The sound of a hand-cranked music movement comes from this part, which a pinned drum plucks from below. Datum: x sideways from the drum's axis, y from the drum's drive end, z above the axis.

- Pins: tips on a 7.05 mm radius, 0.35 mm wide, in 18 tracks 0.9 mm apart, the first at y 0.75.
- Notes, in semitones above A4 (440 Hz): 0, 2, 4, 5, 7, 9, 10, 12, 14, 16, 17, 19, 19, 21, 21, 22, 24, 24; each within 15 cents.
- Seat: z 1.0. Its edge runs from x 24.9 at the first track to 20.1 at the last.
- M3 screws, with 5.6 mm heads, at (27.1, 3.9) and (24.2, 13.0).
- Flanges of 7.7 mm radius stand at y 0 and 16.8.
- The overlap with the pins is set at assembly; the top tooth lifts 0.6 mm.
- 10,000 tunes indoors; 500,000 a year.

One plate with 18 teeth keeps all notes on one clamp. It is O1 tool steel: blanked, milled to a blade, slit, hardened, then ground tooth by tooth.

The teeth are 0.5 mm wide with 0.4 mm slots. Their roots follow the seat's slant, so free lengths run from 17.6 mm in the bass to 13.1 mm in the treble. Even so, a plain bass tooth would have to be about 0.16 mm thick for A4. The six lowest therefore keep a thicker weight over their last 6 mm.

The top tooth is about 0.37 mm thick. Lifted 0.6 mm, it sees 3 x 205,000 x 0.37 x 0.6 / (2 x 13.1²), about 400 MPa, so a 4 mm radius leads into the 1.2 mm heel.

On that tooth 0.01 mm shifts the note by about 46 cents, so each one is sounded and trimmed. Holes of 3.8 mm let the comb slide 0.4 mm each way.

The part in CadQuery (millimetres):

```python
"""Comb. The top lies on z = 0, which is 2.2 above the drum's axis, and the drum's drive end on y = 6.4. Each tooth is drawn at its worked-out thickness; on the tuning grinder it is sounded and trimmed to its note."""

from math import pi, sqrt
import cadquery as cq

TOOTH_PITCH = 0.9
COMB_Y = 6.9
COMB_T = 1.2
SLOT_W = 0.4  # as wide as the slitting saw
COMB_TIP, COMB_END, COMB_R = 6.6, 30.9, 2
BASS_ROOT, ROOT_STEP = 24.2, 0.28
BLADE_T, RUN_OUT_R = 0.45, 4  # thickness of the teeth before tuning, and radius of cutter and tuning wheel
HEEL_L = 1.7
WEIGHTED, WEIGHT_L, WEIGHT_T = 6, 6, 0.65  # the blade thickens toward the bass edge, and these teeth keep it as a weight at the tip
SCREWS, SCREW_HOLE_D = [(27.1, 10.3), (24.2, 19.4)], 3.8  # the holes let the comb be set by 0.4 each way
SOUND_SPEED = 5.125e6  # in steel, mm/s
SEMITONES = [0, 2, 4, 5, 7, 9, 10, 12, 14, 16, 17, 19, 19, 21, 21, 22, 24, 24]  # of each tooth above A4; notes that repeat have two teeth
NOTES = [440 * 2 ** (semitone / 12) for semitone in SEMITONES]
TOOTH_W = TOOTH_PITCH - SLOT_W
TRACKS = [COMB_Y + TOOTH_W / 2 + i * TOOTH_PITCH for i in range(len(NOTES))]
COMB_FAR = TRACKS[-1] + TOOTH_W / 2
WEIGHT_Y = COMB_Y + WEIGHTED * TOOTH_PITCH


def root_x(y):
    """The slanted line on which the teeth spring from the heel."""
    return BASS_ROOT - ROOT_STEP * (y - TRACKS[0]) / TOOTH_PITCH


def run_out(height):
    """The length over which the cutter's or wheel's arc rises so high."""
    return sqrt(height * (2 * RUN_OUT_R - height))


def blade_t(y):
    return BLADE_T + (WEIGHT_T - BLADE_T) * max(WEIGHT_Y - y, 0) / (WEIGHT_Y - COMB_Y)


def tooth_root(i):
    """A tooth is as long as the slots beside it."""
    roots = [root_x(y) for y in TRACKS[:-1][max(i - 1, 0):i + 1]]
    return sum(roots) / len(roots)


def flat(i, t):
    """The stretch over which a tooth is ground to thickness t. Its arc begins before the slots end, where the stress is highest."""
    start = COMB_TIP + WEIGHT_L + run_out(blade_t(TRACKS[i]) - t) if i < WEIGHTED else COMB_TIP - 1
    return start, tooth_root(i) - 0.6 * run_out(t)


def accumulate(values):
    """The running totals of the values."""
    total, totals = 0, []
    for value in values:
        total += value
        totals.append(total)
    return totals


def tooth_t(i):
    """The thickness at which a tooth, a cantilever with its run-outs and its weight, sounds its note."""
    t, shape, y = BLADE_T / 2, [1] * 1000, TRACKS[i]
    dx = (tooth_root(i) + HEEL_L - COMB_TIP) / len(shape)
    for _ in range(12):  # the tooth's inertia bends it into the shape in which it rings
        start, end = flat(i, t)
        thick = [t + RUN_OUT_R - sqrt(RUN_OUT_R**2 - max(min(start - x, run_out(blade_t(y) - t)), x - end, 0) ** 2)
                 for x in (COMB_TIP + k * dx for k in range(len(shape)))]
        moments = accumulate(accumulate(h * z / shape[0] for h, z in zip(thick, shape)))
        shape = accumulate(accumulate([12 * m / h**3 for m, h in zip(moments, thick)][::-1]))[::-1]
        t *= (2 * pi * NOTES[i] * dx**2 * shape[0] ** 0.5 / SOUND_SPEED) ** (2 / 3)
    return t


def blade_edge():
    """The line along which the milled blade begins its arc into the heel, from the bass side, as (x, y, z)."""
    return [cq.Vector(root_x(y) + HEEL_L - run_out(COMB_T - blade_t(y)), y, -blade_t(y)) for y in (COMB_Y, WEIGHT_Y, COMB_FAR)]


def scoop(x0, x1, y, t):
    """The section that cutter or wheel takes from the underside: flat from x0 to x1, with its radius at both ends."""
    return (
        cq.Workplane("XZ", origin=(0, y, 0))
        .center((x0 + x1) / 2, -t - RUN_OUT_R)
        .slot2D(x1 - x0 + 2 * RUN_OUT_R, 2 * RUN_OUT_R)
    )


bass, knee, treble = blade_edge()
comb = (
    cq.Workplane("XY", origin=(COMB_TIP, COMB_Y, -COMB_T))
    .box(COMB_END - COMB_TIP, COMB_FAR - COMB_Y, COMB_T, centered=False)
    .edges("|Z and >X")
    .fillet(COMB_R)
    .faces(">Z")
    .workplane(origin=(0, 0, 0))
    .pushPoints(SCREWS)
    .hole(SCREW_HOLE_D)
)

section = cq.Face.makeFromWires(scoop(0, knee.x, knee.y, BLADE_T).val())
for side in (bass, treble):  # the blade, up to the slanted heel
    run = side - knee
    comb = comb.cut(cq.Workplane(obj=cq.Solid.extrudeLinear(section, run.normalized() * (run.Length + 1))))

for i, y in enumerate(TRACKS):  # the tuning cuts
    t = tooth_t(i)
    comb = comb.cut(scoop(*flat(i, t), y, t).extrude(TOOTH_PITCH / 2, both=True))

slots = cq.Workplane("XY")
for y in TRACKS[:-1]:
    slots = slots.moveTo((COMB_TIP + root_x(y)) / 2, y + TOOTH_PITCH / 2).rect(root_x(y) - COMB_TIP, SLOT_W)
comb = comb.cut(slots.extrude(-COMB_T))

result = comb
```
